Camera heads screw down onto the top of our motion controller, and this is the surface they stand on. It should grip, spare the head's finish and hide the screws below.

Heights are from the flat of the metal top plate. In its middle the plate rises as a cone, from 86 mm across to a flat 66 mm across and 3 mm high. A 3/8" stud stands in the centre, its tip at 14.5 mm; the head needs 9 mm of it. Screw heads lie flush with the plate, and a repairer must be able to get at them. The surrounding wall ends at 1.5 mm; inside it measures 98 mm across its bowed sides, which have a radius of 168 mm, with 10 mm corners.

Load: 20 kg, perhaps 100 mm off centre. Sun, dew and grit. 3,000 a year.

The stud fixes the seat's height: 14.5 − 9 = 5.5 mm over the plate. A pad that thick would let a heavy camera rock, so I use the plate's cone. The underside is hollowed to fit it, which leaves only 2.5 mm of rubber under the middle of the head.

The flat seat is 75 mm across with a 12 mm hole round the stud. At 196 N, centred, that is 196 / 4,305 mm² = 0.05 MPa, very little for rubber. At 100 mm off centre the head tilts with 196 × 100 = 19,600 N mm. The seat's section modulus is π × (75⁴ − 12⁴) / (32 × 75) = 41,400 mm³; if the head tilts about the stud and only half the seat bears, the edge sees about 2 × 19,600 / 41,400 = 0.95 MPa. Solid EPDM still bears that.

The outline follows the wall with 0.25 mm of gap. It rises straight to the wall's edge, then has a bevel 1.3 mm wide and 1.5 mm high, and slopes from there up to the seat, so a head touches the seat and not the rim.

EPDM stands sun and weather. It is pressed in a mould whose core forms the hollow. A peelable adhesive film holds it, so a repairer can lift it off the screws.

CAD program (FreeCAD, mm):

```python
"""Top pad. Heights are measured from the bottom edge of the wall; the flat of the metal top plate is at 100.5."""

import math
import FreeCAD as App
import Part
from FreeCAD import Vector

WIDTH, HEIGHT, WALL = 102, 102, 2
SIDE_R, CORNER_R = 170, 12
INNER_PLAY = 0.25  # between the wall and what lies in it
SEAT_D, SEAT_Z, PAD_HOLE = 75, 106, 12
BEVEL_W, BEVEL_H = 1.3, 1.5
PLATE_Z, PLATE_T, CROWN_RISE, CROWN_R, CROWN_FOOT_R = 97.5, 3, 3, 33, 43
HALF = WIDTH / 2
BOW_CENTRE = SIDE_R - HALF
PAD_Z = PLATE_Z + PLATE_T


def polar(radius, angle):
    return radius * math.cos(math.radians(angle)), radius * math.sin(math.radians(angle))


def plan_points(inset):
    """Of the bowed square: the middle of a side, where the side meets the corner, and the middle of the corner."""
    side, corner = SIDE_R - inset, CORNER_R - inset
    centre = (math.sqrt(2 * (side - corner) ** 2 - BOW_CENTRE**2) - BOW_CENTRE) / 2
    x, y = polar(side, math.degrees(math.atan2(centre, centre + BOW_CENTRE)))
    return HALF - inset, (x - BOW_CENTRE, y), centre + corner / math.sqrt(2)


def eight_arcs(half, meet, diagonal, z):
    x, y = meet
    edges = []
    for angle in range(0, 360, 90):
        turn = App.Rotation(Vector(0, 0, 1), angle)
        for arc in (((x, -y), (half, 0), (x, y)), ((x, y), (diagonal, diagonal), (y, x))):
            edges.append(Part.Arc(*(turn.multVec(Vector(px, py, z)) for px, py in arc)).toShape())
    return Part.Wire(edges)


def plan(inset=0, z=0):
    """The body's outline, drawn in by inset."""
    return eight_arcs(*plan_points(inset), z)


def seat_circle(z):
    x, y = plan_points(WALL + INNER_PLAY + BEVEL_W)[1]
    return eight_arcs(SEAT_D / 2, polar(SEAT_D / 2, math.degrees(math.atan2(y, x))), SEAT_D / 2 / math.sqrt(2), z)


edge = WALL + INNER_PLAY
pad = Part.makeLoft(
    [plan(edge, PAD_Z), plan(edge, HEIGHT), plan(edge + BEVEL_W, HEIGHT + BEVEL_H), seat_circle(SEAT_Z)], True, True
)
pad = pad.cut(Part.makeCone(CROWN_FOOT_R, CROWN_R, CROWN_RISE, Vector(0, 0, PAD_Z)))
pad = pad.cut(Part.makeCylinder(PAD_HOLE / 2, SEAT_Z - PAD_Z + 1, Vector(0, 0, PAD_Z)))

result = pad
Part.show(result)
```
